This plate closes the rear of a hollow steel arch, one of two that alone tie the halves of a straddle tractor together. With u from the arch's middle and v up from its feet, in mm, it is welded to an outer wall through (672, 0), (672, 125), (608, 370) and (465, 488), and to an inner wall through (333, 0), (333, 280) and (255, 356), both mirrored. Foot plates lie under its ends. A blocked wheel twists the crown by 3.8 kN m, and the section encloses 15,900 mm² there. Leads rise through each foot at u ±500 and meet at the crown's middle, and hands must reach them at those three places. A thin sheet cover goes over the plate with M6 screws and is removed for service. 120 a year, outdoors.

Without a closed back the arch is an open channel with almost no stiffness in twist, so this plate is structure and its openings stay small. I use 4 mm S355, laser-cut in one piece.

The twist puts 119 N/mm of shear round the crown. A 60 mm hole at the middle leaves 72 of 132 mm, so the mean stress there is 119 × 132 / (72 × 4) = 55 MPa. It lets in fingers, not a whole hand; they reach the leads, which run about 63 mm in from the plate's outer face. Each leg is far wider and takes a 150 × 240 mm hand hole with 60 mm corners, centred over the leads.

The plate's inner corners at the knees are notches where stress gathers. I ease them to an 80 mm radius, although the wall behind keeps its sharper bends; the plate then overhangs it by about 6 mm.

The 18 cover screws go into rivet nuts, since 4 mm holds only four turns of an M6 thread.

The part in OpenSCAD (millimetres):

```openscad
// Arch back. Closes the box, which carries the twist between the two sides. The cables are reached by a hole over each foot, and one at the crown's middle

$fn = 192;
eps = 0.01;

RIVET_HOLE = 9;
RIVET_HEAD = 11;
BAND_T = 4;
OUTER_BAND = [[672, 0], [672, 125], [608, 370], [465, 488]];
INNER_BAND = [[333, 0], [333, 280], [255, 356]];
ARCH_SCREWS = [[640, 60], [590, 335], [445, 458], [150, 458], [25, 470], [150, 386], [285, 386], [365, 250], [365, 60]];
LEG_HOLE = [425, 575, 60, 300, 60];  // in the back, under the cover: u0, u1, v0, v1, radius
CROWN_HOLE = 60;
OUTER_R = 12;
KNEE_R = 80;  // eases the back's notches at the inner band's bends

// An outline that is symmetric about its second axis, from its right half.
function both_ways(half) =
    concat(half, [for (i = [len(half) - 1 : -1 : 0]) [-half[i].x, half[i].y]]);

module pairs() {
    children();
    mirror([1, 0, 0]) children();
}

module rounded(radius) {
    offset(r = radius) offset(delta = -radius) children();
}

// The area within a band, with rounded bends; its feet run on below v = 0.
module within(band, radius) {
    feet = [band[0].x, -2 * radius];
    rounded(radius)
        polygon(both_ways([feet, for (i = [1 : len(band) - 1]) band[i]]));
}

module window(u0, u1, v0, v1, radius) {
    rounded(radius) translate([u0, v0]) square([u1 - u0, v1 - v0]);
}

// Cutter for the countersunk hole of a rivet nut.
module rivet_hole() {
    rotate_extrude()
        polygon([
            [0, -eps],
            [RIVET_HEAD / 2 + eps, -eps],
            [RIVET_HOLE / 2, (RIVET_HEAD - RIVET_HOLE) / 2],
            [RIVET_HOLE / 2, 5],
            [0, 5]
        ]);
}

module arch_back_outline() {
    width = 2 * OUTER_BAND[0].x + 2;
    difference() {
        within(OUTER_BAND, OUTER_R);
        within(INNER_BAND, KNEE_R);
        // the feet end square at v = 0
        translate([-width / 2, -100]) square([width, 100]);
    }
}

crown = [0, (INNER_BAND[2].y + OUTER_BAND[3].y) / 2];

difference() {
    linear_extrude(BAND_T, center = true)
        difference() {
            arch_back_outline();
            pairs() window(LEG_HOLE[0], LEG_HOLE[1], LEG_HOLE[2], LEG_HOLE[3], LEG_HOLE[4]);
            translate(crown) circle(d = CROWN_HOLE);
        }
    pairs()
        for (p = ARCH_SCREWS)
            translate([p.x, p.y, -BAND_T / 2]) rivet_hole();
}
```
